Top half of the gearbox that turns a toy excavator's deck. (x, y) from the deck's turning axis, z from the floor.

- Case rim z 86.5: gear room x -43.3 to -12.3, y 2 to 37; motor bay back to x -70, y 8.5 to 31.5. Screws, 2.2 mm, rise from (-57.5, 33.9), (-39, 6.1), (-14.5, 34.8) to z 92.5.
- Deck posts for 2.6 × 10 mm screws, tops z 86.5: (-59, 5.2), (-41, 40.3).
- Motor: axis y 20, z 86.5, x -68.5 to -43.5; end bosses 6.15 and 10 mm; top flat z 94.05; terminals near x -66 reach z 97.2 and are soldered last, with a disc capacitor, 3.8 mm across, at (-61.5, 20), z 95.5 to 96.9.
- Fixed 2 mm pins to z 95: (-36.2, 27.3), (-27.3, 28.3); gears end at z 92.4.
- Turning 2 mm shaft ends: (-22, 19.8) to z 99.4, collar top 94.2; (-27.2, 11.5) to z 93.3. Side load 15 N.
- Height limit z 110. Dusty rooms. 50,000 a year.

The case splits at the motor's axis, so this lid holds the upper half of both motor seats. A rib meets the motor's flat. It is an ABS injection moulding, 10 mm deep with 1.3 mm walls, and all its bores open along the mould's draw.

Blind 2.04 mm seats take the two fixed pins, and their bosses stop 0.2 mm above the gears. The turning shafts run in 2.15 mm bores. One needs support up to z 99.4, so a boss rises to 99.6 above the 96.5 roof and gives it a 5.2 mm long bearing. The other has a boss that reaches down to z 88, for 5.3 mm of bearing against the side load.

Three outer ears take the case's screws from below, where they don't show. Two larger ears stand on the deck's posts. Their screw seats are sunk to z 89.5, so a 10 mm screw enters the post by 7 mm. A 9.5 × 15 mm window leaves the terminals free for soldering after the box is closed. Its front edge, at x -59.1, clears the capacitor's disc by 0.5 mm; a 9 mm window would end at x -59.6 and just touch it.

The part in build123d (millimetres):

```python
"""Slew lid."""

import math
from build123d import *

DRAFT, PIN_DRAFT = 0.8, 0.6  # walls and bosses; ribs and core pins
LEAN, PIN_LEAN = (math.tan(math.radians(a)) for a in (DRAFT, PIN_DRAFT))
CASE_WALL = 1.3
RIB = 1.2
LEAD_IN = 0.3
SMALL_PILOT = 1.75
BIG_CLEAR = 2.9
SMALL_BOSS = 4.5
BIG_WELL = 5.4
DIMPLE_D = 2
DIMPLE_DEPTH = 0.3
MOTOR_FLATS = 15.1
MOTOR_NOSE = (6.15, 1.7)
MOTOR_TAIL = (10, 2.3)
MODULE = 0.5
PIN_D, PIN_SEAT, RUNNING = 2, 2.04, 0.15
END_PLAY = 0.2
SHAFT_COLLAR_T = 1
PIN_BORE = PIN_D + RUNNING


def polar(r, angle, about=(0, 0)):
    return about[0] + r * math.cos(math.radians(angle)), about[1] + r * math.sin(math.radians(angle))


def bearing(a, b):
    return math.degrees(math.atan2(b[1] - a[1], b[0] - a[0]))


def centres(teeth, other, module=MODULE):
    return module * (teeth + other) / 2


PINION_TEETH = 11
RING_MODULE = 1
RING_TEETH = 49
WORM_D = 4.5
WHEEL_TEETH = 20
SMALL_TEETH, MIDDLE_TEETH, CLUTCH_TEETH, OUTPUT_TEETH = 10, 26, 30, 28
BOX_BOTTOM, BOX_SHELF, BOX_SPLIT, BOX_TOP, BOX_BOSS_TOP = 74, 77.6, 86.5, 96.5, 99.6
BOX_REAR, BOX_SHOULDER, BOX_FRONT, BOX_Y, BOX_HALF, BOX_LEFT, BOX_RIGHT = -70, -43.3, -12.3, 20, 11.5, 37, 2
SLEW_MOTOR_X, BOX_PIP = -43.5, (-34.5, 26.5)
OUTPUT_R, OUTPUT_ANGLE = centres(SMALL_TEETH, RING_TEETH, RING_MODULE), 157
OUTPUT = polar(OUTPUT_R, OUTPUT_ANGLE)
CLUTCH = polar(centres(PINION_TEETH, OUTPUT_TEETH), 58, OUTPUT)
WHEEL = (-36.2, BOX_Y + (WORM_D + MODULE * WHEEL_TEETH) / 2)
_a, _b, _c = centres(SMALL_TEETH, MIDDLE_TEETH), centres(SMALL_TEETH, CLUTCH_TEETH), math.dist(WHEEL, CLUTCH)
MIDDLE = polar(_a, bearing(WHEEL, CLUTCH) + math.degrees(math.acos((_a**2 + _c**2 - _b**2) / (2 * _a * _c))), WHEEL)
GEARS_TOP = 92.4
SLEW_PIN_Z = 75
SLEW_PIN_L = 20
OUTPUT_SHAFT_Z = 60.3
OUTPUT_SHAFT_L = 33
SPRING_Z = 84.2
SPRING_L = 9
BOX_SCREWS = (((-57.5, 33.9), -90, BOX_SHELF), ((-39, 6.1), 90, BOX_BOTTOM), ((-14.5, 34.8), -135, BOX_BOTTOM))  # place, way to the wall, foot
BOX_MOUNTS, BOX_SPARE_EAR, BOX_EAR_D, BOX_MOUNT_SEAT = (((-59, 5.2), 90), ((-41, 40.3), -90)), ((-9.4, 22), 180), 7, 89.5
CUT = Mode.SUBTRACT


def outline(points, radius=0):
    with BuildSketch() as sketch:
        Polygon(*(points if signed_area(points) > 0 else points[::-1]), align=None)
        if radius:
            fillet(sketch.vertices(), radius)
    return sketch.sketch


def signed_area(points):
    return sum(a[0] * b[1] - b[0] * a[1] for a, b in zip(points, [*points[1:], points[0]]))


def panes(size, *places):
    with BuildSketch() as sketch:
        with Locations(*places):
            Rectangle(*size)
    return sketch.sketch


def ear(place, way, d):
    """A round ear with a neck that runs into the wall."""
    with BuildSketch() as sketch:
        with Locations(polar(1.5, way, place)):
            SlotCenterToCenter(3, d, rotation=way)
    return sketch.sketch


def drawn(sketch, z0, z1, draft=DRAFT):
    """The sketch from z0 to z1, narrowing on its way by the draft."""
    solids = []
    for face in sketch.faces():
        if draft:
            far = face.outer_wire().offset_2d(-abs(z1 - z0) * math.tan(math.radians(draft)), kind=Kind.INTERSECTION)
            solids.append(Solid.make_loft([Pos(0, 0, z0) * face.outer_wire(), Pos(0, 0, z1) * far], ruled=True))
        else:
            solids.append(Solid.extrude(Pos(0, 0, z0) * face, (0, 0, z1 - z0)))
    return solids


def turned(*profile, at=(0, 0)):
    """A profile of (radius, z) revolved about Z."""
    return Pos(*at) * Solid.revolve(Face(Wire.make_polygon([(r, 0, z) for r, z in profile])), 360, Axis.Z)


def boss(at, d, root, tip):
    """A round boss, d across at its tip."""
    return turned((0, root), (d / 2 + LEAN * abs(tip - root), root), (d / 2, tip), (0, tip), at=at)


def hole(at, d, mouth, end, lean=PIN_LEAN, lead=LEAD_IN):
    """A cored hole, d across at its end, with a lead-in at its mouth."""
    r, way = d / 2, math.copysign(1, end - mouth)
    wide = r + lean * abs(end - mouth)
    return turned((0, mouth), (wide + lead, mouth), (wide, mouth + way * lead), (r, end), (0, end), at=at)


def dimple(at, face, way):
    """The hollow for a gate's stub; way is 1 if it goes up from the face."""
    floor = face + way * DIMPLE_DEPTH
    return turned((0, face), (DIMPLE_D / 2, face), (DIMPLE_D / 2 - DIMPLE_DEPTH, floor), (0, floor), at=at)


def pilot(at, d, mouth, end):
    """A tapping screw's hole, d across in the middle of the thread."""
    return hole(at, d - 2 * PIN_LEAN * max(abs(end - mouth) - 3, 0), mouth, end)


def rib(a, b, z0, z1, top_length=None, t=RIB):
    """A drafted rib from a to b; with top_length it slopes down toward b."""
    length, lean = math.dist(a, b), PIN_LEAN * abs(z1 - z0)
    sections = [Wire.make_polygon([(x0, -w, z), (x1, -w, z), (x1, w, z), (x0, w, z)])
                for x0, x1, w, z in ((0, length, t / 2 + lean, z0), (lean, top_length or length - lean, t / 2, z1))]
    return Pos(*a) * Rot(0, 0, bearing(a, b)) * Solid.make_loft(sections, ruled=True)


def box_plan(inset=0.0, rear=BOX_REAR):
    shoulder, front, left, right = BOX_SHOULDER + inset, BOX_FRONT - inset, BOX_LEFT - inset, BOX_RIGHT + inset
    high, low = BOX_Y + BOX_HALF - inset, BOX_Y - BOX_HALF + inset
    tail = [(shoulder, high), (rear + inset, high), (rear + inset, low)] if rear < BOX_SHOULDER else [(shoulder, low)]
    with BuildSketch() as sketch:
        add(outline([(front, right), (front, left), (shoulder, left), *tail, (-37 + inset / 2, low), (-32 + inset / 2, right)]))
        for y, r in ((left, 13.5), (right, 9)):
            fillet(sketch.vertices().sort_by_distance((front, y))[0], r - inset)
    return sketch.sketch


def motor_seats():
    """Round seats for the motor's two bosses, halved by the split."""
    return [Plane((x, BOX_Y, BOX_SPLIT), z_dir=(1, 0, 0)).location * Solid.make_cylinder(d / 2 + 0.05, 4)
            for d, x in ((MOTOR_TAIL[0], BOX_REAR - 1), (MOTOR_NOSE[0], SLEW_MOTOR_X - 1))]


def bulkhead(z):
    return rib((BOX_SHOULDER + 0.6, BOX_Y - BOX_HALF + 0.6), (BOX_SHOULDER + 0.6, BOX_Y + BOX_HALF - 0.4), z, BOX_SPLIT)


ceiling, collar_top = BOX_TOP - CASE_WALL, SPRING_Z + SPRING_L + SHAFT_COLLAR_T
shaft_top = OUTPUT_SHAFT_Z + OUTPUT_SHAFT_L
with BuildPart() as lid:
    add(drawn(box_plan(), BOX_SPLIT, BOX_TOP))
    add([drawn(ear(at, way, SMALL_BOSS + 0.1), BOX_SPLIT, BOX_TOP)[0] for at, way, foot in BOX_SCREWS] + [drawn(ear(at, way, BOX_EAR_D + 0.4), BOX_SPLIT, BOX_TOP)[0] for at, way in BOX_MOUNTS]
        + drawn(ear(*BOX_SPARE_EAR, BOX_EAR_D - 0.6), BOX_SPLIT, BOX_TOP - 3))
    add([boss(CLUTCH, 7.4, BOX_TOP, BOX_TOP + 0.7), boss(CLUTCH, 4.4, BOX_TOP, BOX_BOSS_TOP)])
    add([*drawn(box_plan(CASE_WALL), BOX_SPLIT, ceiling), dimple(BOX_PIP, BOX_TOP, -1)], mode=CUT)
    add([bulkhead(ceiling), rib((-52, BOX_Y - 6), (-52, BOX_Y + 6), ceiling, BOX_SPLIT + MOTOR_FLATS / 2), boss(WHEEL, 4.2, ceiling, GEARS_TOP + END_PLAY),
         boss(MIDDLE, 4.2, ceiling, GEARS_TOP + END_PLAY), boss(CLUTCH, 5, ceiling, collar_top + END_PLAY), boss(OUTPUT, 4.6, ceiling, BOX_SPLIT + 1.5)])
    add(motor_seats() + [hole(at, PIN_SEAT, GEARS_TOP + END_PLAY, SLEW_PIN_Z + SLEW_PIN_L + 0.05) for at in (WHEEL, MIDDLE)]
        + [hole(CLUTCH, PIN_BORE, collar_top + END_PLAY, BOX_BOSS_TOP), hole(OUTPUT, PIN_BORE, BOX_SPLIT + 1.5, shaft_top + END_PLAY)]
        + [pilot(at, SMALL_PILOT, BOX_SPLIT, ceiling - 0.5) for at, way, foot in BOX_SCREWS], mode=CUT)
    add([turned((0, BOX_SPLIT), (BIG_CLEAR / 2, BOX_SPLIT), (BIG_CLEAR / 2 + 0.05, BOX_MOUNT_SEAT), (BIG_WELL / 2 - 0.15, BOX_MOUNT_SEAT), (BIG_WELL / 2 - 0.08, BOX_TOP), (0, BOX_TOP), at=at) for at, way in BOX_MOUNTS]
        + [boss(BOX_SPARE_EAR[0], 4, BOX_TOP, BOX_SPLIT + 1.5)], mode=CUT)
    add(drawn(panes((9.5, 15), (BOX_REAR + CASE_WALL + 4.85, BOX_Y)), ceiling, BOX_TOP, 0), mode=CUT)  # window for the terminals and the capacitor

result = lid.part
```
